A robot's turret turns on a fixed pedestal, and this part ends its travel 153° each way from straight ahead. It stands at the rear, on the pedestal's flat shelf.

Datum: turret axis, shelf top at height 0.
- Shelf: from the 124 mm radius neck out to 156 mm. M12 threads, 18 mm deep, lie every 22.5° on 141 mm radius, the nearest 11.25° either side of the rear. Reamed 10 mm pin holes, 10 mm deep, lie at ±22.5° on the same radius.
- Turret: a skirt of 128 mm radius turns from 32 mm up. Its two rubber buffers are 32 mm across, centred 146 mm from the axis along the turret's centreline and at 50 mm height. Their faces are parallel to the turret's centreline and 54 mm from it.
- Keep below 60 mm height and inside 170 mm radius. At one end of the travel a lug of the turret hangs over the part, just under 63 mm above the shelf.

The drive can push with 2,350 N m. A full-speed overrun may bend the part but must not break it. 600 a year, in an oily workshop.

The push is 2,350 / 0.146 = 16 kN at a buffer. I want a material that yields before it cracks, in a curved foot with a post on it, so the part is sand cast in steel and only its foot, holes and screw seats are machined.

The post widens from 12 mm at 131 mm radius to 40 mm at 158 mm. That slopes each side by 27°, so a buffer arriving at 153° lands flat. It is 59 mm high and meets the lower 25 mm of the buffer's 32. But its flat side ends 1 mm short of the buffer's middle, so only about two fifths of the rubber's face bears on it. That puts the push some 8 mm nearer the axis and 2 mm lower: 17 kN on a lever of 26 mm, which strains the root no more than the sum below. The post's edge can cut the rubber, so look the buffer over after every hit.

At its root, 28 mm below the push, the bending stress is 14.3 kN × 28 / 2,550 + 7.4 kN × 28 / 3,470 = 217 MPa. Cast steel with a yield point of at least 240 MPa bears that, and an overrun bends it.

A sharp corner between post and foot can tear as the casting cools, and an overrun can then crack it. So a 5 mm fillet joins the post to the top of the foot, along both sides and round the narrow inner end. The push also bends the post outward, so the root is pulled hardest at that end, with some 133 MPa. The spot faces leave 5.7 mm beside the post. At the inner end only 3 mm of the foot lies before it, so the fillet is cut off flush with the foot's inner wall, 0.4 mm above its top. The foot's upper edges are rounded, but stay square for 10° either side of the middle to carry the fillet. At the outer wall, where the post stands 3 mm proud, two upright corners stay sharp; they run along the bending stress, not across it.

The foot is 22 mm high, under the skirt, and spans 84°. That takes in four of the M12 threads, with spot faces at 20 mm. Two reamed 10 mm holes take the side load through pins.

The model, in OpenSCAD:

```openscad
// Stop block.

$fn = 96;

eps = 0.01;

DRILL_POINT = 118;
DOWEL_LENGTH = 20;
STOP_CIRCLE_R = 141;
STOP_STEP = 22.5;
STOP_SCREW_CLEAR = 13.5;  // M12
STOP_SCREW_SINK = 20;
STOP_DOWEL = 10;
STOP_SEAT = 20;  // the height of the spot faces under its screws

// foot
inner = 128;
outer = 155;
height = 22;
half = 42;  // half angle
edge = 3;  // rounding of its upper edges

// post: its half width inside and outside, its height; an overrun at full speed bends it, and the block is renewed
post_in = 131;
narrow = 6;
post_out = 158;
wide = 20;
top = 59;

// the fillet between post and foot, and the half angle over which the foot's edges stay square to carry it
radius = 5;
square_half = 10;
root_steps = 24;

lean = atan((wide - narrow) / (post_out - post_in));

function polar(r, angle) = [r * cos(angle), r * sin(angle)];

// centre height of a corner arc that touches the post's flank
function flank(x, r) = narrow + (x - post_in) * tan(lean) - r / cos(lean);

// x, y and radius of the post's corner arcs
post_corners = [
    for (side = [-1, 1])
        for (c = [[post_in + 2, 2], [post_out - 3, 3]])
            [c[0], side * flank(c[0], c[1]), c[1]]
];

// The post's outline, widened by grow1 at the bottom and grow2 at the top.
module post(h, grow1 = 0, grow2 = 0) {
    hull()
        for (c = post_corners)
            translate([c[0], c[1], 0])
                cylinder(h = h, r1 = c[2] + grow1, r2 = c[2] + grow2);
}

function root_grow(i) = radius * (1 - sin(90 * i / root_steps));
function root_z(i) = radius * (1 - cos(90 * i / root_steps));

module post_root() {
    for (i = [0 : root_steps - 1])
        translate([0, 0, height + root_z(i)])
            hull() {
                translate([0, 0, -eps])
                    post(eps, root_grow(i), root_grow(i));
                post(root_z(i + 1) - root_z(i), root_grow(i), root_grow(i + 1));
            }
}

// Sweeps a section over the whole angle of the foot.
module sweep() {
    rotate([0, 0, -half])
        rotate_extrude(angle = 2 * half, $fn = 400)
            children();
}

module wedge(angle) {
    translate([0, 0, -1])
        linear_extrude(top)
            polygon([[0, 0], polar(2 * outer, -angle), polar(2 * outer, angle)]);
}

module middle() {
    // the post is filleted on a wider plate, which is then cut back to the foot's walls
    intersection() {
        union() {
            translate([inner - 20, -40, 0])
                cube([post_out - inner + 40, 80, height]);
            post_root();
        }
        sweep()
            translate([inner, 0])
                square([outer - inner, height + 2 * radius]);
        wedge(square_half);
    }
}

module foot() {
    sweep()
        hull() {
            translate([inner, 0])
                square([outer - inner, 1]);
            for (x = [inner + edge, outer - edge])
                translate([x, height - edge])
                    circle(edge);
        }
}

module screw_hole() {
    translate([0, 0, -eps])
        cylinder(h = height + 0.5, d = STOP_SCREW_CLEAR);
    translate([0, 0, STOP_SEAT])
        cylinder(h = height - STOP_SEAT + eps, d = STOP_SCREW_SINK);
}

// Reamed from below, with the pilot drill's point at its end.
module dowel_hole() {
    depth = DOWEL_LENGTH / 2 + 0.5;
    drill = STOP_DOWEL - 0.2;
    drill_depth = depth + 1.5;
    rotate_extrude()
        polygon([
            [0, -eps],
            [STOP_DOWEL / 2, -eps],
            [STOP_DOWEL / 2, depth],
            [drill / 2, depth],
            [drill / 2, drill_depth],
            [0, drill_depth + drill / 2 / tan(DRILL_POINT / 2)]
        ]);
}

difference() {
    union() {
        middle();
        foot();
        post(top);
    }
    for (k = [-1.5, -0.5, 0.5, 1.5])
        translate(polar(STOP_CIRCLE_R, k * STOP_STEP))
            screw_hole();
    for (k = [-1, 1])
        translate(polar(STOP_CIRCLE_R, k * STOP_STEP))
            dowel_hole();
}
```
